- Covers the open top of a robot's central cable tube and holds the end of the protective sleeve that leads the cables on.
- Datum: the turret's top face, on which the guard sits and with which it turns.
- The tube stands still: 100 mm outside, 86 mm bore, ending 20 mm above the face. The turret turns ±183° about it.
- A shaft seal, 120 mm outside, lies flush in the face and must not climb out.
- The sleeve is 50 mm outside and comes from above, on the axis.
- Three M4 threads in the face, on a 132 mm circle.
- A bracket's edge passes 74 mm from the axis.
- The swivel motor's cast pedestal rises beside the guard: a flat, unmachined wall 73.2 mm from the axis, straight across from one of the threads.
- Dust and traces of grease; cables rub lightly.
- 300 a year.

Cables twist inside this part, and a fixed tube stands within it, so I want a smooth material that does no harm if it touches. Acetal suits. At 300 a year a mould isn't worth its price, so the guard is turned from thick tube, with the screw holes and one flat milled.

The lower bore is 102 mm: 1 mm clear of the tube all round, yet small enough to cover the seal's rim. Its ceiling lies at 26 mm, 6 mm above the tube's end. Above it an 18 mm long neck of 50 mm bore holds the sleeve, with a 3 mm chamfer at the mouth.

The flange is 146 mm across, which just passes the bracket, and 14 mm thick. Acetal creeps under a screw head, so each hole is stepped, 6.2 and 8 mm, for a headed steel sleeve that carries the clamping force. The screw heads sink below the surface.

Towards the motor's pedestal the flange has a flat, milled 68 mm from the axis, midway between two screw holes. The full radius of 73 mm would leave 0.2 mm there, and a cast, painted wall can stand a millimetre or more off its place. The flat leaves 5.2 mm, and the flange still covers the seal, which ends at 60 mm. The three screws would let the guard on in three positions, so it is fitted with the flat facing the pedestal.

The model, in CadQuery:

```python
"""Cable guard."""

import cadquery as cq

COUNTERBORE = {4: 8, 5: 10, 6: 11, 8: 15, 10: 18, 12: 20, 16: 26, 20: 36}
TUBE_D = 100
HARNESS_D = 50
CAP_HIGH, CAP_CEILING = 44, 26

LIMITER_D = 6
LIMITER_LONG = 8

FLANGE_R, FLANGE_HIGH = 146 / 2, 14
CAP_R = 116 / 2
TUBE_R = (TUBE_D + 2) / 2
HARNESS_R = HARNESS_D / 2
LEAD = 1

# roofs the tube, and holds the sleeve's end
CABLE_GUARD = (
    cq.Workplane("XZ")
    .polyline([
        # outside
        (FLANGE_R - LEAD, 0),
        (FLANGE_R, LEAD),
        (FLANGE_R, FLANGE_HIGH - 2),
        (FLANGE_R - 2, FLANGE_HIGH),
        (CAP_R, FLANGE_HIGH),
        (CAP_R, CAP_HIGH - 4),
        (CAP_R - 4, CAP_HIGH),
        # inside
        (HARNESS_R + 3, CAP_HIGH),
        (HARNESS_R, CAP_HIGH - 3),
        (HARNESS_R, CAP_CEILING + LEAD),
        (HARNESS_R + LEAD, CAP_CEILING),
        (TUBE_R, CAP_CEILING),
        (TUBE_R, LEAD),
        (TUBE_R + LEAD, 0),
    ])
    .close()
    .revolve(360, (0, 0, 0), (0, 1, 0))
)

# side to the motor's pedestal: the full flange would all but touch that cast wall
pedestal_side = cq.Workplane("XY").box(6, 60, 16).translate((-68 - 6 / 2, 0, 7))

# limiters
result = (
    CABLE_GUARD.cut(pedestal_side)
    .copyWorkplane(cq.Workplane("XY", origin=(0, 0, LIMITER_LONG + 6)))
    .polarArray(132 / 2, 0, 360, 3)
    .cboreHole(LIMITER_D + 0.2, COUNTERBORE[4], 6)
)
```
